On a six-rotor drone, each arm is held at its root between two flat frame plates. One of these pieces lies under the arm and one over it.

- Arm: tube of 50 mm outside diameter with a liner inside, axis midway between plates 62 mm apart.
- Datum: x runs outward along the arm from the joint's middle, which is 122 mm from the frame's centre; y runs across.
- The plates have M5 clearance holes at x = 26 and -26, y = ±31. At x = -14, y = ±31 the lower plate has the same, but the upper has 10 mm holes, because the arm must be gripped before that plate is fitted.
- A hole in the lower plate and one in the tube, both at x = -14, y = 0, serve to set the tube's angle.
- Load: 324 N upward at x = 978.
- The next arms lie at 60 degrees to either side.
- 960 pieces a year.

The moment is the hard part: the tube levers itself out of a short seat. I mill a half clamp from 6061, 68 mm long and 74 mm wide, with two saddles on a narrower spine. The saddles' middles are 46 mm apart, so the outer one carries 324 x 998 / 46 = 7.0 kN, or about 9 MPa on its 16 x 50 mm seat.

Between the saddles only a 30 mm spine remains, since no bolt passes there. The inner saddle is 28 mm long because it takes the two extra bolts that grip the arm before the upper plate is on.

Each half stops 0.5 mm short of the tube's axis. The 1 mm gap lets the bolts press on the tube and not half on half. At the bolts 3.25 mm of metal stays on either side of the hole. An M5 thread through the 6 mm floor takes a screw from below, which holds the lower half and enters the tube to set its angle. Both halves are the same piece.

CAD program (build123d, mm):

```python
"""Root clamp. Half a clamp: two saddles on a spine. Its origin lies on the tube's axis. A screw from below holds the lower half and clocks the tube."""

import math
from build123d import *

CLEAR = {3: 3.4, 4: 4.5, 5: 5.5, 6: 6.6}
CLAMP_L = 68
CLAMP_W = 74
CLAMP_H = 31
CLAMP_GAP = 1
SADDLE_L, SPINE_W, CLAMP_BOLT_Y, HOLD_X = 16, 30, 31, -14
CLAMP_BOLTS = [(x * (CLAMP_L - SADDLE_L) / 2, y * CLAMP_BOLT_Y) for x in (1, -1) for y in (1, -1)]
HOLD_BOLTS = [(HOLD_X, y) for y in (CLAMP_BOLT_Y, -CLAMP_BOLT_Y)]
INNER_D = 50
CUT = Mode.SUBTRACT


def outline(points, radii=()):
    """A polygon; radii lists (radius, corner numbers)."""
    with BuildSketch() as shape:
        Polygon(*points, align=None)
        for radius, corners in radii:
            fillet([v for v in shape.vertices() if any(math.dist((v.X, v.Y), points[k]) < 1e-6 for k in corners)], radius)
    return shape.sketch if shape.face().normal_at().Z > 0 else Sketch([-shape.face()])


def both_sides(points):
    """Completes an outline that is symmetric about x."""
    return [*points, *((x, -y) for x, y in reversed(points))]


end, inner, outer = CLAMP_L / 2, HOLD_X + SADDLE_L / 2, CLAMP_L / 2 - SADDLE_L
half = [(-end, CLAMP_W / 2), (inner, CLAMP_W / 2), (inner, SPINE_W / 2), (outer, SPINE_W / 2), (outer, CLAMP_W / 2), (end, CLAMP_W / 2)]
with BuildPart() as clamp:
    extrude(Pos(0, 0, -CLAMP_H) * outline(both_sides(half), [(5, (0, 1, 4, 5, 6, 7, 10, 11)), (7, (2, 3, 8, 9))]), CLAMP_H - CLAMP_GAP / 2)
    Cylinder(INNER_D / 2, CLAMP_L, rotation=(0, 90, 0), mode=CUT)
    with Locations(*CLAMP_BOLTS, *HOLD_BOLTS):
        Hole(CLEAR[5] / 2)
    with Locations((HOLD_X, 0)):
        Hole(2.5)

result = clamp.part
```
